A levitated stage is tied to a cable slide that follows it under its own power. The tie must pass on as little of the slide's following error as possible, so a soft element sits between them.

- Inner neighbour: the outer ring of a spherical bearing, 16 mm in diameter and 5 mm wide.
- Outer neighbour: a round seat in the stage's lug, 32.1 mm in diameter and 6.5 mm deep, with a ledge below that leaves a 27 mm opening.
- The slide lags by about 0.1 mm in normal running. That should put no more than 4 N on the stage, in any horizontal direction.
- After 3 mm a metal stop takes over, and the element must survive that stretch repeatedly.
- The bearing ring must stay centred and not drop out.
- Clean, dry air at room temperature. Ten pieces a year.

Four newtons at 0.1 mm allows 40 N/mm at most; I aim for 30, which gives 3 N. The same softness is wanted in every horizontal direction, so the shape is a plain ring.

Its wall is (32 − 16) / 2 = 8 mm. At the 3 mm metal stop that wall is squeezed by under 40%, which natural rubber takes again and again. NR also returns well and has little damping lag, so it doesn't hold the slide off centre. A soft grade is needed, and the stiffness has to be measured on the first pieces.

The ring is 5 mm thick, as wide as the bearing ring, so the metal is supported over its full width and the cushion stays below the seat's rim. The bore is 16.05 mm for a thin glue line. Both joints are bonded, and the ledge carries the outer edge. It is cut from 5 mm sheet.

The model, in FreeCAD:

```python
"""Tether cushion. Soft, 30 N a mm: the slide follows the carrier by its own servos, and a lag of 0.1 puts 3 N on the stage."""

import FreeCAD as App
import Part
from FreeCAD import Vector

PLAY = 0.05  # on the bore's diameter, for the glue
TETHER_CUSHION = 32
BALL_JOINT_D, BALL_JOINT_OUTER = 16, 5  # GE8, ISO 12240-1

base = Vector(0, 0, -BALL_JOINT_OUTER / 2)
cushion = Part.makeCylinder(TETHER_CUSHION / 2, BALL_JOINT_OUTER, base)
cushion = cushion.cut(Part.makeCylinder((BALL_JOINT_D + PLAY) / 2, BALL_JOINT_OUTER, base))

result = cushion
Part.show(result)
```
